Below the main shield of a panelboard, this piece covers the feeder's wires, its neutral lug and the neutral bars, whose live metal reaches 143 mm below the seam. The three phase lugs end 19 mm above the seam, behind the shield. With the datum at the middle of the seam, on the face, the shield above is a 1.5 mm steel tray, 270 mm wide inside, with sides rising 21 mm to flanges 313.5 across. It has 5.3 mm holes for 10-32 screws at x = ±107.5, 12.3 above the seam, and 3 x 10 mm slots in its flanges at ±138.7, 21.3 above. Trim needs 4.5 mm holes in the same flange plane at x = ±149, at 68, 80 and 128 below. A 50 N push spread along the lower edge must not bend it for good, though nothing supports it there. It is an indoor part, 20,000 a year.

The cover continues the tray section in the same 1.5 mm DC01 steel, 153 mm long, with a lip folded across its lower end. A die cuts it and forms lap, arms, tabs and lip; the sides are folded on a brake. It is then phosphated and painted.

A lap 260 mm wide is joggled behind the shield and carries two drawn, tapped collars for the screws. Two tabs lap the flanges.

A lap alone would give the screws less than 10 mm of lever against a push 168 mm below them. Each side wall therefore steps outward and runs on as an arm 60 mm long, which hooks into the flange slot and bears on the flange's back near its end. The 50 N push, 168 mm below the screws, puts 195 N on the two pads, 43 mm above them. At the arms' roots that is 195 x 59.5 / 112.5 mm³, about 103 MPa, against 140 assumed for DC01. There is little beyond that: 100 N would bend the arms.

CAD program (build123d, mm):

```python
"""Lug cover. Carries the tray on below the phase lugs, over the feeder's wires and neutral lug. Origin: the middle of the seam, on the face."""

from collections import namedtuple
from math import radians, tan
from build123d import *

Thread = namedtuple("Thread", "d pitch drill")
INCH = 25.4
UNF10 = Thread(4.83, INCH / 32, 4.1)  # 10-32
SIDES = (-1, 1)
SEAM = 0.2
SHEET_T, SHEET_BEND, CORNER = 1.5, 1, 2.5
FRONT_WIDTH = 313.5
FRONT_LENGTH = 534.5
TRAY_INSIDE, TRAY_DEPTH = 270, 21
TRAY_FLAT = TRAY_INSIDE - 2 * SHEET_BEND
FRONT_SCREW_X = 107.5
JOIN_SCREW_INSET = 12.3
TRIM_HOLE = 4.5
TRIM_HOLE_X = 149
COLLAR, COLLAR_MOUTH = 1.3, 0.8
HOOK_SLOT_Y = 246
HOOK_WIDTH, HOOK_CORNER = 9.4, 0.75
HOOK_HEIGHT = TRAY_DEPTH + HOOK_CORNER
HOOK_LOW, HOOK_HIGH = (FRONT_LENGTH / 2 - HOOK_SLOT_Y + s * HOOK_WIDTH / 2 for s in SIDES)
ARM_BACK, ARM_FRONT, ARM_STEP = 2.5, 17.5, 2 * SHEET_T
ARM_LENGTH, ARM_PAD = 60, 10
LUG_COVER_LENGTH, LUG_COVER_HOLES = 153, (68, 80, 128)
JOGGLE_ANGLE, JOGGLE_START = 30, 0.4
EDGE_TAB_IN, EDGE_TAB_LENGTH = 141.5, 11.5
LAP_LENGTH, LAP_WIDTH = 22, 260
TRAY_SIDE = (TRAY_INSIDE + SHEET_T) / 2
JOGGLE_END = JOGGLE_START + SHEET_T / tan(radians(JOGGLE_ANGLE))
JOGGLE_ROOT, LIP_OFFSET = JOGGLE_END + SHEET_T, SHEET_BEND + SHEET_T / 2
TRAY_HALF = [(TRAY_SIDE, -SHEET_T / 2), (TRAY_SIDE, TRAY_DEPTH - SHEET_T / 2), (FRONT_WIDTH / 2, TRAY_DEPTH - SHEET_T / 2)]
BOTTOM_LIP_LINE = [(-LUG_COVER_LENGTH - LIP_OFFSET, TRAY_DEPTH), (-LUG_COVER_LENGTH - LIP_OFFSET, -SHEET_T / 2), (SHEET_T - LUG_COVER_LENGTH, -SHEET_T / 2)]
JOGGLE_LINE = [(-JOGGLE_ROOT, -SHEET_T / 2), (-JOGGLE_END, -SHEET_T / 2), (-JOGGLE_START, -1.5 * SHEET_T)]
ARM_LINE = [(-JOGGLE_ROOT, 0), (-JOGGLE_END, 0), (ARM_STEP / tan(radians(JOGGLE_ANGLE)) - JOGGLE_END, -ARM_STEP), (ARM_LENGTH, -ARM_STEP)]


def symmetric(half):
    """An outline from its right half, which is given from the middle outward."""
    return [(-x, *rest) for x, *rest in reversed(half)] + list(half)


def outline(points):
    """A face through the points; a third number is the radius at that corner."""
    points = [tuple(point) for point in points]
    if sum(a[0] * b[1] - a[1] * b[0] for a, b in zip(points, points[1:] + points[:1])) < 0:
        points.reverse()
    with BuildSketch(mode=Mode.PRIVATE) as shape:
        with BuildLine():
            Polyline(*[point[:2] for point in points], close=True)
        make_face()
        for x, y, radius in (point for point in points if any(point[2:])):
            fillet(shape.vertices().sort_by_distance((x, y))[0], radius)
    return shape.sketch.face()


def folded(points, thickness, radius):
    """The section of a sheet along a middle line, each corner bent to the inside radius."""
    path = [Vector(p) for p in points]
    ways = [(b - a).normalized() for a, b in zip(path, path[1:])]
    left, right, bends = [], [], []
    for point, before, after in zip(path, [ways[0], *ways], [*ways, ways[-1]]):
        mitre = Vector(0, 0, 1).cross(before + after) * (thickness / 2 / (1 + before.dot(after)))
        left.append(point + mitre)
        right.append(point - mitre)
        turn = before.cross(after).Z
        if abs(turn) > 1e-6:
            inward = mitre if turn > 0 else -mitre
            bends += [(point + inward, radius), (point - inward, radius + thickness)]
    with BuildSketch(mode=Mode.PRIVATE) as section:
        add(outline(left + right[::-1]))
        for corner, r in bends:
            fillet(section.vertices().sort_by_distance(corner)[0], r)
    return section.sketch.face()


def lengthwise(section, y0, y1, mode=Mode.ADD):
    """Extrudes a section (x, z) from y0 to y1."""
    extrude(Plane.XZ.offset(-y0) * section, amount=y1 - y0, dir=(0, 1, 0), mode=mode)


def crosswise(section, x0, x1, mode=Mode.ADD):
    """Extrudes a section (y, z) from x0 to x1."""
    extrude(Plane.YZ.offset(x0) * section, amount=x1 - x0, dir=(1, 0, 0), mode=mode)


def holes(places, diameter):
    with Locations(*places):
        Hole(diameter / 2)


def collars(places, face, bore, thickness, mouth=0):
    """Holes in a sheet with their rims drawn to the back."""
    with BuildPart(mode=Mode.PRIVATE) as collar:
        with BuildSketch(Plane.XZ) as section:
            with Locations((bore / 2, 0)):
                Rectangle(thickness / 2, thickness + COLLAR, align=(Align.MIN, Align.MAX))
                Rectangle(thickness, thickness, align=(Align.MIN, Align.MAX))
            if mouth:
                fillet(section.vertices().sort_by_distance((bore / 2, 0))[0], mouth)
        revolve(axis=Axis.Z)
    holes(places, bore + 1.5 * thickness)
    with Locations(*[(x, y, face) for x, y in places]):
        add(collar.part)


def round_corners(part, places, radius):
    """Rounds the corners of a blank that lie at these places, seen from the front."""
    fillet([e for e in part.edges().filter_by(Axis.Z) if any(abs(e.center().X - x) + abs(e.center().Y - y) < 0.01 for x, y in places)], radius)


def mirrored(piece):
    with BuildPart() as other:
        add(piece)
        mirror(about=Plane.YZ, mode=Mode.REPLACE)
    return other.part


def tray():
    """Section of dead front and lug cover, with the face at z = 0."""
    return folded(symmetric(TRAY_HALF), SHEET_T, SHEET_BEND)


ARM_END = [(ARM_LENGTH, ARM_BACK, CORNER),
           *[(y, z, HOOK_CORNER) for y, z in ((ARM_LENGTH, TRAY_DEPTH - SHEET_T), (ARM_LENGTH - ARM_PAD, TRAY_DEPTH - SHEET_T), (ARM_LENGTH - ARM_PAD, ARM_FRONT),
                                              (HOOK_HIGH, ARM_FRONT), (HOOK_HIGH, HOOK_HEIGHT), (HOOK_LOW, HOOK_HEIGHT), (HOOK_LOW, ARM_FRONT))]]


def hook_arm():
    """The right side wall of the lug cover steps outward and runs on to a hook, which stands in a slot of the dead front's flange.
    Beyond it a pad bears on the back of that flange, so that a push on the cover cannot fold it in at the seam."""
    with BuildPart() as arm:
        extrude(folded([(TRAY_SIDE - step, y) for y, step in ARM_LINE], SHEET_T, SHEET_BEND), amount=HOOK_HEIGHT)
        crosswise(outline([(-JOGGLE_ROOT, ARM_BACK), *ARM_END, (-JOGGLE_ROOT, ARM_FRONT)]), 0, FRONT_WIDTH / 2, Mode.INTERSECT)
    return arm.part


middle, arm = -SHEET_T / 2, hook_arm()
tabs = [(-LAP_WIDTH / 2, LAP_WIDTH / 2, 0, LAP_LENGTH), (EDGE_TAB_IN, FRONT_WIDTH / 2, TRAY_DEPTH, EDGE_TAB_LENGTH),
        (-FRONT_WIDTH / 2, -EDGE_TAB_IN, TRAY_DEPTH, EDGE_TAB_LENGTH)]
with BuildPart() as cover:
    lengthwise(tray(), -LUG_COVER_LENGTH, -SEAM)
    round_corners(cover, [(s * FRONT_WIDTH / 2, -LUG_COVER_LENGTH) for s in SIDES], CORNER)
    # A lap, two edge tabs and two arms are lanced at their roots and joggled behind the dead front.
    for x0, x1, face, length in tabs:
        with Locations(((x0 + x1) / 2, 0, face + middle)):
            Box(x1 - x0, 2 * JOGGLE_ROOT, SHEET_T, mode=Mode.SUBTRACT)
        crosswise(folded([(y, face + z) for y, z in JOGGLE_LINE + [(length, middle - SHEET_T)]], SHEET_T, SHEET_BEND), x0, x1)
        round_corners(cover, [(x0, length), (x1, length)], CORNER)
    with Locations((0, 0, ARM_BACK)):
        Box(FRONT_WIDTH, 2 * JOGGLE_ROOT, ARM_FRONT - ARM_BACK, align=(Align.CENTER, Align.CENTER, Align.MIN), mode=Mode.SUBTRACT)
    add([arm, mirrored(arm)])
    crosswise(folded(BOTTOM_LIP_LINE, SHEET_T, SHEET_BEND), -TRAY_FLAT / 2, TRAY_FLAT / 2)
    collars([(s * TRIM_HOLE_X, -y) for s in SIDES for y in LUG_COVER_HOLES], TRAY_DEPTH, TRIM_HOLE, SHEET_T, COLLAR_MOUTH)
    collars([(s * FRONT_SCREW_X, JOIN_SCREW_INSET) for s in SIDES], -SHEET_T, UNF10.d, SHEET_T)

result = cover.part
```
